Design the bracket that hangs an edge sensor under a robot's bumper; 150,000 a year. Origin: the plunger's axis at the glass, x inboard, z up, millimetres.

- Guide sleeve, 14.9 outside at its top and 15.0 at z 14.7, fixed in your part with its top at z 20. In four places of five a roller turns on it, its hub's top at z 14.4, and can take a 50 N side knock. Two of these rollers have a rim, 25 inside and 29 outside, that rises to z 19.
- The plunger inside, 12.3 across, must stop at z 20. Its 2.2 flag passes up through your part.
- Its spring, 6.1 inside, pushes up against you at z 20.
- Sensor board, underside z 27.8, 1.2 thick. Its optical switch, 2.6 × 5.5, hangs on the axis down to z 23.
- Bumper bosses at (19, ±7), z 29, take 2.2 × 16 screws from below. The bumper's ribs at y ±5.5 run inboard to x 22.
- The pod around you has an inner radius of 9.2 at z 20 and 8.9 at z 22.

It gets wet.

One ABS moulding can be socket, spring seat, stop and board support at once. It is clamped with the board under the bumper by the same two screws.

A 2 mm plate lies at z 20 to 22, and its underside is the plunger's stop. Below it a socket 18 mm across reaches down to z 14.7. It holds the sleeve over 5.3 mm for gluing and leaves the roller 0.3 mm. The disc's rim leans 12° to stay inside the pod.

A 5.6 mm pin, 1.5 mm long, centres the spring. A 2.9 mm hole through it passes the flag.

Two 5 mm bosses carry the board at z 27.8. A knock on the roller tries to tip the bracket about its screws. Ribs at y ±5.5 therefore run from the axis to x 22, 3 mm beyond the screws, where they bear through the board on the bumper's ribs. The optical switch fits between them.

The model, in CadQuery:

```python
"""Sensor holder."""

import math
import cadquery as cq

RIB = 1.2  # at a rib's tip
DRAFT = 1  # the board's bosses and their screw holes
RIB_DRAFT = 0.6  # ribs, the socket and its bore
SMALL_BOSS = 4.6
SMALL_CLEAR = 2.5
THIN_PCB = 1.2
PLUNGER_FLOOR = 3.5
FLAG_D = 2
SLEEVE_D = 15
HOLDER_Z, HOLDER_T, HOLDER_D, SOCKET_Z = 20, 2, 18, 14.7
SENSOR_SCREW, SENSOR_BOARD_Z = (19, 7), 29
SENSOR_RIB_Y, SENSOR_HEEL = 5.5, 22  # ribs of holder and bumper that take a knock on a roller
PLUNGER_SPRING = (7, 0.45, HOLDER_Z - PLUNGER_FLOOR, 23)  # outside, wire, fitted and free length
ORIGIN = [(0, 0)]


def lean(height, draft=RIB_DRAFT):
    return abs(height) * math.tan(math.radians(draft))


def bosses(places, d, root, tip, draft=RIB_DRAFT):
    """Drafted round bosses, or bores, that are d across at their tip."""
    cone = cq.Solid.makeCone(
        d / 2 + lean(tip - root, draft),
        d / 2,
        abs(tip - root),
        cq.Vector(0, 0, root),
        cq.Vector(0, 0, 1 if tip > root else -1),
    )
    return cq.Workplane("XY").pushPoints(places).eachpoint(lambda loc: cone.moved(loc))


x, y = SENSOR_SCREW
screws, top = [(x, y), (x, -y)], HOLDER_Z + HOLDER_T
tip = SENSOR_BOARD_Z - THIN_PCB

holder = (
    cq.Workplane("XY", origin=(x, 0, HOLDER_Z))
    .rect(7, 2 * y + 6)
    .extrude(HOLDER_T)
    .edges("|Z")
    .fillet(3)
)
arm = (
    cq.Workplane("XY", origin=(x / 2, 0, HOLDER_Z))
    .rect(x, 2 * (SENSOR_RIB_Y + 1))
    .extrude(HOLDER_T)
)
spring_seat = (
    cq.Workplane("XY", origin=(0, 0, HOLDER_Z - 1.5))
    .circle((PLUNGER_SPRING[0] - 1.4) / 2)
    .extrude(1.5)
)
grow = 2 * lean(tip - top)
ribs = (
    cq.Workplane("XY", origin=(0, 0, top))
    .pushPoints([(SENSOR_HEEL / 2, side * SENSOR_RIB_Y) for side in (1, -1)])
    .rect(SENSOR_HEEL + grow, RIB + grow)
    .extrude(tip - top, taper=RIB_DRAFT)
)
flag_hole = (
    cq.Workplane("XY", origin=(0, 0, SOCKET_Z))
    .circle((FLAG_D + 0.9) / 2)
    .extrude(top - SOCKET_Z)
)

holder = (
    holder.union(arm)
    .union(bosses(ORIGIN, HOLDER_D - 2 * lean(HOLDER_T, 12), HOLDER_Z, top, 12))  # follows the pod
    .union(bosses(ORIGIN, HOLDER_D - 2 * lean(HOLDER_Z - SOCKET_Z), HOLDER_Z, SOCKET_Z))
    .cut(bosses(ORIGIN, SLEEVE_D, SOCKET_Z, HOLDER_Z))
    .cut(bosses(ORIGIN, SLEEVE_D, SOCKET_Z, SOCKET_Z + 0.3, 45))  # chamfer at the bore's mouth
    .union(spring_seat)
    .union(bosses(screws, SMALL_BOSS + 0.4, top, tip, DRAFT))
    .union(ribs)
    .cut(bosses(screws, SMALL_CLEAR - 0.1, tip, HOLDER_Z, DRAFT))
    .cut(flag_hole)
)

result = holder
```
